A camera gimbal hangs under an aircraft on four rubber balls, and this part joins the balls to two blocks above. Measured from the gimbal's centre, the blocks stand 19 to 35 mm out on each side and are 22 mm long. They have M3 threads on a 59 × 14 mm pattern and 3.1 mm locating pegs on 45 × 12 mm. The balls sit on 59 × 35 mm, and their necks fit a 6.5 mm hole in a 2 mm sheet. A lid 9 mm below sheds 3 W from a video unit and needs air over its middle. Knocks reach 20 N from any side, on the camera 90 mm below. 150 are wanted a year.

All the interfaces lie in one plane, so a flat laser-cut sheet will do. The balls' necks fix its thickness at 2 mm. Aluminium is stiff enough and needs no tool.

The plate is 70 × 48 mm. That leaves about 2 mm of metal outside each ball's hole. Two side strips, 16 mm wide, lie under the blocks and carry all the holes.

Nothing is needed between the strips, so the middle is cut out 38 mm wide and left open at the rear. That saves weight and lets air reach the lid. A 7 mm bar at the front keeps the strips at the right distance while the balls are pulled in. Inner corners have 4 mm radii.

A 20 N knock from the front, 90 mm down, puts 20 × 90 / (2 × 35) = 26 N on each ball, 10.5 mm beyond the nearest screw. At the section through the screw and peg holes this gives about 45 MPa, which aluminium bears easily.

The balls are the weak spot. Alone, their soft lips would have to hold the gimbal up, and 26 N may pull these out of their holes. The program draws the plate alone, with no cords to catch the gimbal. So before it flies, a 2 mm polyester cord must be run through the 3.6 mm bore of each of two diagonally opposite balls, with about 5 mm of slack and a knot behind a 9 mm wide M3 washer at each end. The slack leaves the balls free to damp, and if their lips let go, the cords catch the gimbal. The washers can't pass the 6.5 mm holes, so the plate needs no further hole.

The part in CadQuery (millimetres):

```python
"""Gimbal frame. Open to the rear."""

import cadquery as cq

M3_FREE = 3.4
PLATE_T = 2
PLATE_CORNER = 4
MOUNT, MOUNT_WINDOW, MOUNT_BAR, MOUNT_CORNER = (70, 48), 38, 7, 6
CHEEK_SCREWS = (59, 14)
CHEEK_PEGS = (45, 12)
DAMPERS = (59, 35)
DAMPER_HOLE = 6.5  # too small for the safety cords' 9 mm washers to pass


window = (
    cq.Workplane("XY")
    .center(0, MOUNT_BAR)
    .rect(MOUNT_WINDOW, MOUNT[1])
    .extrude(PLATE_T)
)

frame = (
    cq.Workplane("XY")
    .box(*MOUNT, PLATE_T, centered=(True, True, False))
    .edges("|Z")
    .fillet(MOUNT_CORNER)
    .cut(window)
    .edges("|Z")
    .filter(lambda e: abs(e.Center().x) < MOUNT_WINDOW / 2 + 1)
    .fillet(PLATE_CORNER)
    .faces(">Z")
    .workplane(origin=(0, 0, 0))
    .rarray(*DAMPERS, 2, 2)
    .hole(DAMPER_HOLE)
    .rarray(*CHEEK_SCREWS, 2, 2)
    .hole(M3_FREE)
    .rarray(*CHEEK_PEGS, 2, 2)
    .hole(M3_FREE)
)

result = frame
```
